The loading porch of a test machine needs a top that keeps hands out from above, lets light in and holds sorting trays. Datum: the middle of its rear edge, y negative to the front.

- It covers a frame 780 mm wide and 240 mm deep.
- Support: two rails, 30 mm wide, centred at x = ±375 and running front to rear. Nothing supports the 720 mm between them.
- Fixing points: M8 threads at x = ±375, y = -225; M6 slot nuts at x = ±375, y = -60.
- Sorting trays lie flat on it and reach to x = 385, over the right-hand fixing points.
- Load 20 N, spread out.
- Room at 10 to 30 °C; the frame is aluminium.
- 10 a year.

The sheet is clear acrylic; a laser cuts the outline, and the four holes are drilled. The 720 mm span sets the thickness. At 10 mm the sheet sags about 1.5 mm under its own weight and as much again under 20 N. At 5 mm the sum would be about 18 mm.

The trays cover the right-hand screws, so no head may stand proud. A router sinks each seat 6.1 mm and leaves 3.9 mm under the washer. An M8 button head on its washer needs 6.0 mm.

Acrylic grows more than the aluminium frame, by about 0.35 mm over 750 mm and 10 K. The 6.6 mm holes on M6 give 0.6 mm between them, and the 9 mm holes on M8 give 1.0 mm. Acrylic creeps, so the sag should be checked after some months.

CAD program (CadQuery, mm):

```python
"""Shelf."""

import cadquery as cq

CLEAR = {6: 6.6, 8: 9}  # ISO 273, medium
WASHER = {6: (6.4, 12), 8: (8.4, 16)}
WIDTH = 780
PORCH = 240
PROFILE = 30
POST_X = (WIDTH - PROFILE) / 2
PORCH_Y = PROFILE / 2 - PORCH
ROOF = 10
SHELF_SCREW_Y, SHELF_SEAT = -60, 3.9

shelf = (
    cq.Workplane("XY", origin=(0, -PORCH, 0))
    .box(WIDTH, PORCH, ROOF, centered=(True, False, False))
    .edges("|Z")
    .fillet(2)
)
for m, y in ((8, PORCH_Y), (6, SHELF_SCREW_Y)):  # the right-hand heads lie under a sorting tray
    shelf = (
        shelf.faces(">Z")
        .workplane(origin=(0, 0, ROOF))
        .pushPoints([(-POST_X, y), (POST_X, y)])
        .cboreHole(CLEAR[m], WASHER[m][1] + 1, ROOF - SHELF_SEAT)
    )

result = shelf
```
